- Separates motor and gear in a robot's joint drive. It holds the motor shaft's front bearing and the grease seal.
- Datum: the motor casing's end face, z = 0, with z towards the gear.
- Casing: bore 70.05 mm. The motor windings inside are 66.4 mm in diameter and end at z = -2.
- Housing round it: 90 mm H7 bore up to z = 4.5.
- Gear: flange 90 mm in diameter with a 73 mm register. Its cup is 50 mm inside, and the wave generator's hub begins at z = 19.5.
- Twelve M3 screws on an 84 mm circle, every 30° from 15°, clamp casing, plate and gear. Two M2 screws at 0 and 180° on it hold them beforehand.
- Bearing 25 x 37 x 7 mm, starting at z = 0; shaft seal 25 x 40 x 5 mm.
- Thrust on the shaft: 107 N, both ways, at 3,030 rpm.
- 1,600 a year.

Shaft, motor and gear must share one axis, so this plate centres them all. I turn it from 6061-T6 bar, with its registers concentric.

A rim of 89.97 mm fits the housing. On one side, a thin ring of 70.03 mm enters the casing. It is 67.6 mm inside and so passes round the windings. On the other side, a 72.98 mm step centres the gear. Between the clamped faces the plate is 3 mm thick, which keeps the drive short and the rim inside the housing's bore.

The thrust acts both ways. The bearing therefore goes in from the gear's side against a 1.5 mm shoulder, and a snap ring in a groove holds it there.

A boss 44 mm in diameter carries the seal next to the bearing and clears the gear's cup by 3 mm. It ends at z = 15, 4.5 mm short of the wave generator. Anodising protects the surface.

CAD program (CadQuery, mm):

```python
"""Seat plate 20. Here z = 0 is the casing's seat in the housing, so each z is 4.5 mm more than in the brief."""

import cadquery as cq

CLEARANCE = {2: 2.4, 3: 3.4}
LEAD_IN = 0.5
RECESS_PLAY = 0.03  # casing flange and seat plate, turned to g6, pilot the cartridge in the housing's H7 recess
SPIGOT_PLAY = 0.02  # g6 in H7
BEARING_PRESS = 0.01  # M7 in a bore, k5 on a shaft
BOND_GAP = 0.05
SNAP_GROOVE = (1.3, 0.5)
CASING_FLANGE = 4.5
PLATE = 3
SPIGOT, SPIGOT_RING = 1.5, (3, 1.2)  # the ring, by length and wall, reaches past the windings
INNER_SEAL_WIDTH = 5
CASING_SCREWS = (0, 180)

RACE = 90
RACE_SCREWS = 12
HAT = 3
SPLINE = 70
STATOR = 70
BEARING = 37
BEARING_WIDTH = 7
INNER_SEAL = 40

RACE_CIRCLE = RACE - 6
Z_SNAP = CASING_FLANGE + BEARING_WIDTH
Z_SEAL = Z_SNAP + 2.5
Z_HAT = CASING_FLANGE + PLATE


def corners(profile):
    """Points (radius, z) of a profile of (diameter, z) or (diameter, z, chamfer)."""
    plain = [cq.Vector(p[0] / 2, p[1]) for p in profile]
    points = []
    for k, p in enumerate(profile):
        if len(p) > 2:
            neighbours = (plain[k - 1], plain[(k + 1) % len(plain)])
            ends = [plain[k] + (q - plain[k]).normalized() * p[2] for q in neighbours]
        else:
            ends = [plain[k]]
        points += [(e.x, e.y) for e in ends]
    return points


def turned(profile):
    return cq.Workplane("XZ").polyline(corners(profile)).close().revolve(360, (0, 0), (0, 1))


def snap_groove():
    """In front of the fixed bearing: outward from the bore."""
    width, depth = SNAP_GROOVE
    return [(BEARING + 2 * depth, Z_SNAP), (BEARING - 1, Z_SNAP),
            (BEARING - 1, Z_SNAP + width), (BEARING + 2 * depth, Z_SNAP + width)]


def seat_plate_profile():
    """The shaft's fixed bearing goes in from the gear's side, against a shoulder that takes the wave generator's pull."""
    reach, wall = SPIGOT_RING
    low = CASING_FLANGE - SPIGOT
    top = Z_SEAL + INNER_SEAL_WIDTH + LEAD_IN
    seat = BEARING - BEARING_PRESS
    spigot = STATOR + BOND_GAP - SPIGOT_PLAY
    rim = RACE - RECESS_PLAY
    hat = SPLINE + 3 - SPIGOT_PLAY
    step = Z_HAT + HAT - 1
    boss = INNER_SEAL + 4
    return [
        (BEARING - 3, low),
        (STATOR - 2 * wall, low),
        (STATOR - 2 * wall, CASING_FLANGE - reach, 0.2),
        (spigot, CASING_FLANGE - reach, 0.3),
        (spigot, CASING_FLANGE),
        (rim, CASING_FLANGE, 0.3),
        (rim, Z_HAT, 0.3),
        (hat, Z_HAT),
        (hat, step, 0.2),
        (boss, step),
        (boss, top, LEAD_IN),
        (INNER_SEAL, top, LEAD_IN),
        (INNER_SEAL, Z_SEAL),
        (seat, Z_SEAL, 0.3),
        (seat, CASING_FLANGE),
        (BEARING - 3, CASING_FLANGE),
    ]


plate = turned(seat_plate_profile()).cut(turned(snap_groove()))

face = cq.Workplane("XY", origin=(0, 0, Z_HAT))
plate = (
    plate.copyWorkplane(face)
    .polarArray(RACE_CIRCLE / 2, 180 / RACE_SCREWS, 360, RACE_SCREWS)
    .circle(CLEARANCE[3] / 2)
    .cutBlind(-PLATE)
)
plate = (
    plate.copyWorkplane(face)
    .polarArray(RACE_CIRCLE / 2, CASING_SCREWS[0], 360, len(CASING_SCREWS))
    .circle(CLEARANCE[2] / 2)
    .cutBlind(-PLATE)
)

result = plate
```
